The window of a teaching rig, 400 mm wide and 350 mm high, lets students read a moving platform's position by eye to within 10 mm, over 360 x 300 mm from a zero 20 mm from the left and 20 mm up. Nylon buttons may brush its rear.

It lies on a cemented frame whose 5 mm thick tabs, 50, 60 and 50 mm long, start 50, 170 and 300 mm from the left along top and bottom, and from the top along both sides. It must lift off for service. Three M3 studs hold it, each with a nut and a 7 mm washer in front and a 10.5 mm flange behind, passing on 25 N each. Their rear ends are M4 and stand in the same holes in a panel behind, which locates them: x 0 and 20 at 260, 280 and 300 up; x 0, 20, 40, 170, 190, 210, 300, 320, 340 and 360 at 0 and 20; (-10, 320), (370, 320), (0, -10), (360, -10). Five a year, indoors.

Students must see through it and read off it, so it is clear 5 mm acrylic, and the laser cuts the outline and engraves the scale.

The scale is a grid at 20 mm pitch, since half a square is the 10 mm asked for. Lines 0.4 mm wide and 0.3 mm deep come out frosted and show against a dark background. They are on the outer face: the nylon buttons may rub the inner one, which stays smooth.

The frame is cemented and its tabs are never quite true, so each notch has 0.3 mm of play round the tab. That lets the pane lift straight off once three nuts are undone. All 30 stud holes are 4.2 mm. The M3 studs have 0.6 mm of room on every side, so the pane doesn't fight the panel behind over where a stud stands; the clamped nuts carry the side load.

CAD program (CadQuery, mm):

```python
"""Pane. The origin is the middle of its lower edge, on the inner face; z points out to the viewer."""

import cadquery as cq

SHEET = 5
CASE_W = 400
WINDOW_H = 350
FINGERS = [(50, 50), (170, 60), (300, 50)]  # start and length, from the left and from the top
PANE_PLAY = 0.3  # round each finger in the pane's notches, so that it lifts out of the cemented frame
GRID_W, GRID_H, GRID_PITCH = 360, 300, 20
GRID_LINE, GRID_DEEP = 0.4, 0.3
GRID_LIFT = 20  # the grid's zero above the pane's lower edge
PIVOT_HOLE = 4.2  # clears a stud's M3 end here; the same hole in the panel behind locates its M4 end
PIVOT_HOLES = [
    *[(x, y) for x in (0, 20) for y in (260, 280, 300)],
    *[(x, y) for x in (0, 20, 40, 170, 190, 210, 300, 320, 340, 360) for y in (0, 20)],
    (-10, 320), (370, 320), (0, -10), (360, -10),
]


def fingers(body, ys, play, width):
    """Notches for the three fingers of each edge that runs across the case."""
    for start, length in FINGERS:
        x = start + length / 2 - CASE_W / 2
        body = body.pushPoints([(x, y) for y in ys]).rect(length + play, width).cutBlind(SHEET)
    return body


def upright_fingers(body, xs, top, play, width):
    """Notches for the three fingers of each upright edge."""
    for start, length in FINGERS:
        y = top - start - length / 2
        body = body.pushPoints([(x, y) for x in xs]).rect(width, length + play).cutBlind(SHEET)
    return body


pane = cq.Workplane("XY").box(CASE_W, WINDOW_H, SHEET, centered=(True, False, False))
pane = fingers(pane, (SHEET / 2, WINDOW_H - SHEET / 2), 2 * PANE_PLAY, SHEET + 2 * PANE_PLAY)
pane = upright_fingers(
    pane,
    [side * (CASE_W - SHEET) / 2 for side in (-1, 1)],
    WINDOW_H,
    2 * PANE_PLAY,
    SHEET + 2 * PANE_PLAY,
)
pane = (
    pane.pushPoints([(x - GRID_W / 2, y + GRID_LIFT) for x, y in PIVOT_HOLES])
    .circle(PIVOT_HOLE / 2)
    .cutBlind(SHEET)
)

grid_plane = cq.Plane(origin=(0, GRID_LIFT + GRID_H / 2, SHEET))
upright_lines = (
    cq.Workplane(grid_plane)
    .rarray(GRID_PITCH, 1, GRID_W // GRID_PITCH + 1, 1)
    .rect(GRID_LINE, GRID_H + GRID_LINE)
    .extrude(-GRID_DEEP)
)
level_lines = (
    cq.Workplane(grid_plane)
    .rarray(1, GRID_PITCH, 1, GRID_H // GRID_PITCH + 1)
    .rect(GRID_W + GRID_LINE, GRID_LINE)
    .extrude(-GRID_DEEP)
)

result = pane.cut(upright_lines.union(level_lines))
```
